This gear takes the drive from a small motor to the axle of a solar toy car, at 1:1 and 1.25 mN m. Outward from the frame wall, a boss round the axle ends at 0.6 mm, and the motor's gear (24 teeth, module 0.8, 20°) fills 1 to 6.5 mm on a parallel shaft 19.34 mm away, which floats 0.2 mm either way; next outward comes a 31.5 mm wheel on the same axle, which overlaps the motor's gear and must not rub it. Children push the gear by hand on to a plain 4 mm h9 axle, and the car may reach 60 °C in the sun. The yearly need is 600.

A 1:1 ratio means 24 teeth of module 0.8 here too. The given centres are 0.14 mm over nominal. Thinning these teeth by 0.1 mm adds to the backlash that printed flanks need. The face is 5.5 mm wide, to match its mate, and starts 0.4 mm clear of the frame's boss.

The wheel needs a stop, or a child could push it against the motor's gear. A hub 7.6 mm across and 1.2 high on the outer face provides it, and leaves that 1.2 mm as the gap, or 0.6 when the gear runs against the boss and the motor's shaft floats outward.

PETG keeps its shape at 60 °C. The gear prints flat with the hub up, so the tooth outline is drawn in each layer. Three lands of 30°, 3.6 mm long and reamed to 3.94 mm, grip the axle; the rest of the bore is relieved to ease the push.

The model, in CadQuery:

```python
"""Axle gear. Its inner face is on z = 0, 1 mm outward from the frame wall, and +z points outward."""

from math import acos, cos, degrees, pi, radians, sin, tan
import cadquery as cq

LEAD_IN = 0.3
AXLE_D = 4
BORE_RELIEF = 0.3  # to the shaft, between and behind the lands
LANDS, LAND_ARC = 3, 30
GEAR_LAND_L = 3.6  # from the inner face
AXLE_BORE = 3.94  # over the lands: 5/32 inch reamer, 0.03 under; 0.06 tight on the axle
HUB_D = 7.6
MODULE, TEETH, PRESSURE_ANGLE = 0.8, 24, 20
TOOTH_THINNING = 0.1  # with the centres, 0.3 of backlash
GEAR_W = 5.5
GEAR_HUB_H = 1.2  # on the axle gear; the wheel stops on it, clear of the motor gear


def polar(radius, angle):
    return radius * cos(radians(angle)), radius * sin(radians(angle))


def hub_bore(shaft, bore, lands):
    """What is cut from a hub for a shaft that enters on z = 0: the hole, less its lands."""
    relief = shaft / 2 + BORE_RELIEF
    outside = relief + BORE_RELIEF
    cut = cq.Workplane("XY").circle(relief).extrude(2 * GEAR_W)
    land = (
        cq.Workplane("XZ")
        .polyline([(relief, 0), (outside, 0), (outside, lands), (bore / 2, lands), (bore / 2, LEAD_IN)])
        .close()
        .revolve(LAND_ARC, (0, 0, 0), (0, 1, 0))
    )
    for i in range(LANDS):
        cut = cut.cut(land.rotate((0, 0, 0), (0, 0, 1), i * 360 / LANDS))
    return cut


def spur_gear(hub_d, hub_h):
    """Involute spur gear with a tooth on +x, and a hub on top."""
    pitch = MODULE * TEETH / 2
    base, root, tip = pitch * cos(radians(PRESSURE_ANGLE)), pitch - 1.25 * MODULE, pitch + MODULE

    def involute(radius):
        angle = acos(base / radius)
        return degrees(tan(angle) - angle)

    half = degrees((pi * MODULE / 2 - TOOTH_THINNING) / (2 * pitch)) + involute(pitch)
    pitch_half, tip_half = half - involute(pitch), half - involute(tip)
    profile = cq.Workplane("XY").moveTo(*polar(root, -half))
    for tooth in range(TEETH):
        middle = tooth * 360 / TEETH
        profile = (
            profile.lineTo(*polar(base, middle - half))
            .threePointArc(polar(pitch, middle - pitch_half), polar(tip, middle - tip_half))
            .threePointArc(polar(tip, middle), polar(tip, middle + tip_half))
            .threePointArc(polar(pitch, middle + pitch_half), polar(base, middle + half))
            .lineTo(*polar(root, middle + half))
            .threePointArc(polar(root, middle + 180 / TEETH), polar(root, middle + 360 / TEETH - half))
        )
    gear = profile.close().extrude(GEAR_W)
    hub = cq.Workplane("XY", origin=(0, 0, GEAR_W)).circle(hub_d / 2).extrude(hub_h)
    return gear.union(hub)


blank = spur_gear(HUB_D, GEAR_HUB_H)
bore = hub_bore(AXLE_D, AXLE_BORE, GEAR_LAND_L)

result = blank.cut(bore)
```
